- Carries a propeller guard on a drone's arm and braces that arm to the hull.
- Datum: the arm's axis; x outward from the craft's centre, z up. The brace lies on the +y side.
- Arm tube: 15 mm outside, bonded.
- Guard ring: flat underside at z = 9, 8 mm wide. M3 threads at x = 175.2, y = ±17.1, each in a recess 5.9 across and 1 deep. It also crosses the arm at y = 0.
- Hull pocket for the brace: from x = 24, 8.5 wide, 9.5 high, floor at z = -15.5, centred on y = 17.1. A 2.2 mm tapping screw comes from below at x = 28.5.
- Load: 20 N up on the ring at x = 406, when the craft is lifted by it.
- The ring must come off with a screwdriver from below.
- Yearly need: 400.

The ring hangs on this piece alone: 20 N x 231 mm = 4.6 N m, half to each post. A post of 8 x 8 mm with its 3.3 mm hole has a modulus of 84 mm³, so it sees 27 MPa even without help from the screw. PA12 bears that, and a powder print can join brace, posts and sleeve in one piece.

The posts stand on a cross bar, and a web ties them to the sleeve, so they stand free only for 2.5 mm above the web and 3 mm below it. Pilots of 5.5 x 0.8 mm locate the ring. The sleeve is 14 mm long, 19 mm outside, with a 15.35 mm bore. Its top is cut flat at z = 9 as a third rest for the ring.

The brace is an 8 x 9 mm channel with 1.8 mm walls, lighter than a solid bar. Its floor rises toward the post, where the ring's load enters. It is printed lying along the layers.

The part in CadQuery (millimetres):

```python
"""Guard yoke CW. Brace, cross bar, two posts and the sleeve; z = 0 is the arm's axis."""

import math
import cadquery as cq

SIDES = (1, -1)
BOND = 0.35  # a printed bore is so much over the tube that is bonded in it
ROTOR_PITCH = 410
ARM_REACH = ROTOR_PITCH / math.sqrt(2)
ARM_Z = 81
TUBE_D = 15
RING_R = 120
RING_WIDE = 8
RING_Z = 90
RING_MID = RING_R - RING_WIDE / 2
POST_ANGLE, POST = 8.5, 8  # a post is as deep as the ring is wide
POST_OFF = RING_MID * math.sin(math.radians(POST_ANGLE))
POST_AT = ARM_REACH - RING_MID * math.cos(math.radians(POST_ANGLE))
POST_SCREW_SEAT = 68.5
POST_PILOT = (5.5, 0.8)
SLEEVE_D, SLEEVE_LONG = 19, 14
BRACE_WIDE, BRACE_HIGH, BRACE_Z = 8, 9, 65.5
BRACE_ROOT, BRACE_SCREW_AT = 24, 28.5
BRACE_RAMP = (75, 7.8)  # over this length the floor of the brace's channel rises so high toward the post


def block(x, y, z):
    """A box between two values on each axis."""
    return cq.Workplane("XY").box(x[1] - x[0], y[1] - y[0], z[1] - z[0], centered=False).translate((x[0], y[0], z[0]))


low, top = BRACE_Z - ARM_Z, RING_Z - ARM_Z
posts = [(POST_AT, s * POST_OFF) for s in SIDES]
floor = cq.Workplane("XY", origin=(0, 0, low))

yoke = (
    cq.Workplane("YZ", origin=(BRACE_ROOT, POST_OFF, low + BRACE_HIGH / 2))
    .rect(BRACE_WIDE, BRACE_HIGH)
    .extrude(POST_AT - BRACE_ROOT + 2)
    .edges("|X")
    .fillet(1.2)
    .faces("<X")
    .edges()
    .chamfer(0.6)
)
channel = (
    cq.Workplane("XY", origin=((POST_AT + 36) / 2, POST_OFF, low + 1.8))
    .slot2D(POST_AT - 52 + BRACE_WIDE - 3.6, BRACE_WIDE - 3.6)
    .extrude(BRACE_HIGH)
)
yoke = yoke.cut(channel)
ramp, rise = BRACE_RAMP
yoke = yoke.union(
    cq.Workplane("XZ", origin=(0, POST_OFF, 0))
    .polyline([(POST_AT - ramp, low + 1), (POST_AT, low + 1), (POST_AT, low + rise), (POST_AT - ramp / 3, low + rise)])
    .close()
    .extrude(BRACE_WIDE / 2 - 1.5, both=True)
)
yoke = yoke.union(
    floor.center(POST_AT, 0)
    .rect(BRACE_WIDE + 0.6, 2 * POST_OFF + BRACE_WIDE + 0.6)
    .extrude(5.5)
    .edges("|Z")
    .fillet(2.5)
)
yoke = yoke.union(floor.pushPoints(posts).rect(POST, POST).extrude(top - low).edges("|Z").fillet(0.8))

# Sleeve and web; the ring lies on the sleeve's flat and on both posts
sleeve = (
    cq.Workplane("YZ", origin=(POST_AT - SLEEVE_LONG / 2, 0, 0))
    .circle(SLEEVE_D / 2)
    .extrude(SLEEVE_LONG)
    .intersect(block((0, ARM_REACH), (-POST_OFF, POST_OFF), (low, top)))
)
bore = cq.Workplane("YZ", origin=(POST_AT, 0, 0)).circle((TUBE_D + BOND) / 2).extrude(SLEEVE_LONG, both=True)
yoke = (
    yoke.union(sleeve)
    .union(block((POST_AT - POST / 2, POST_AT + POST / 2), (-POST_OFF, POST_OFF), (-7, 6.5)))
    .union(block((POST_AT - 2, POST_AT + 2), (-2.5, 2.5), (low + 1, -TUBE_D / 2)))
    .cut(bore)
)

# Pilots into the ring, and screw holes
pilot_d, pilot_high = POST_PILOT
yoke = (
    yoke.union(cq.Workplane("XY", origin=(0, 0, top)).pushPoints(posts).circle(pilot_d / 2).extrude(pilot_high))
    .cut(floor.pushPoints(posts).circle(3.3 / 2).extrude(30))
    .cut(floor.pushPoints([(BRACE_SCREW_AT, POST_OFF)]).circle(1.8 / 2).extrude(6.5))
    .cut(floor.pushPoints(posts).circle(6.1 / 2).extrude(POST_SCREW_SEAT - BRACE_Z))
)

result = yoke
```
